- Job: the grip by which one person lifts and carries an 8 kg floating inspection robot, in gloves.
- Datum: deck surface on the centreline; x aft, y sideways, z up.
- It stands on a 6 mm aluminium deck that ends at y = ±75. The deck has 4.5 mm holes at x = 0, y = ±68, countersunk from below for M4.
- A battery hatch, 11 mm high, starts at x = 9 and must lift straight up past the grip.
- Ahead, a collar 128 mm across and 13 mm high is centred at x = −61. It carries an 80 mm camera dome, 64 mm high.
- Keep below z = 85.
- Loads: 250 N upwards; 150 N fore or aft at the top.
- Wet, dirty, outdoors. 120 a year.

A plain bow does this without welds: 12 mm 6061 rod, bent soft, then solution-treated, quenched, aged to T6 and anodised. The bends have a 25 mm centreline radius, about twice the rod's diameter.

Straight 35 mm legs rise from the two deck holes into a flat arch. Its underside is 61.5 mm above the deck, 50.5 mm above hatch level, which leaves room for a gloved hand. The top is at 74 mm. The rod reaches only 6 mm aft, so the hatch clears it by 3 mm.

As a simple beam, 250 N × 136 mm / 4 = 8.5 N m on 170 mm³ gives 50 MPa. A 150 N shove puts 75 N × 68 mm = 5.1 N m on each foot, or 30 MPa. Prying over the foot's edge, 6 mm from its centre, that is 850 N in each M4 screw, or 97 MPa.

Each end is tapped M4, 12 mm deep, so the screws come from below and nothing stands proud on the deck.

The part in FreeCAD (millimetres):

```python
"""Handle."""

import math
import FreeCAD as App
import Part
from FreeCAD import Vector

SIDES = (-1, 1)  # left, right
COARSE = {2: 0.4, 3: 0.5, 4: 0.7, 5: 0.8, 6: 1}
HANDLE_Y = 68
HANDLE_D = 12
HANDLE_LEG = 35
HANDLE_R = 25
HANDLE_TURN = 70
HANDLE_CROWN = (HANDLE_Y - HANDLE_R) / math.cos(math.radians(HANDLE_TURN)) + HANDLE_R


def polar(r, angle):
    return r * math.cos(math.radians(angle)), r * math.sin(math.radians(angle))


def disc(d, at):
    return Part.Face(Part.Wire(Part.makeCircle(d / 2, at)))


def tapped_hole(d, depth, spot):
    """A blind tapped hole that goes up from its mouth, with its core drilled deeper than the thread."""
    pitch = COARSE[d]
    core = round(d - pitch, 2)
    core_depth = depth + 1.6 * pitch
    thread = Part.makeCylinder(d / 2, depth, spot)
    return thread.fuse(Part.makeCylinder(core / 2, core_depth, spot))


bow = [
    (Vector(0, HANDLE_Y - HANDLE_R, HANDLE_LEG), HANDLE_TURN),
    (Vector(0, 0, HANDLE_LEG - polar(HANDLE_CROWN - HANDLE_R, HANDLE_TURN)[1]), 180 - 2 * HANDLE_TURN),
    (Vector(0, HANDLE_R - HANDLE_Y, HANDLE_LEG), HANDLE_TURN),
]

pieces = [Part.makeCylinder(HANDLE_D / 2, HANDLE_LEG, Vector(0, s * HANDLE_Y, 0)) for s in SIDES]
section = disc(HANDLE_D, Vector(0, HANDLE_Y, HANDLE_LEG))
for centre, turn in bow:
    pieces.append(section.revolve(centre, Vector(1, 0, 0), turn))
    section = section.rotated(centre, Vector(1, 0, 0), turn)
handle = pieces[0].multiFuse(pieces[1:]).removeSplitter()

for s in SIDES:
    handle = handle.cut(tapped_hole(4, 12, Vector(0, s * HANDLE_Y, 0)))

result = handle
Part.show(result)
```
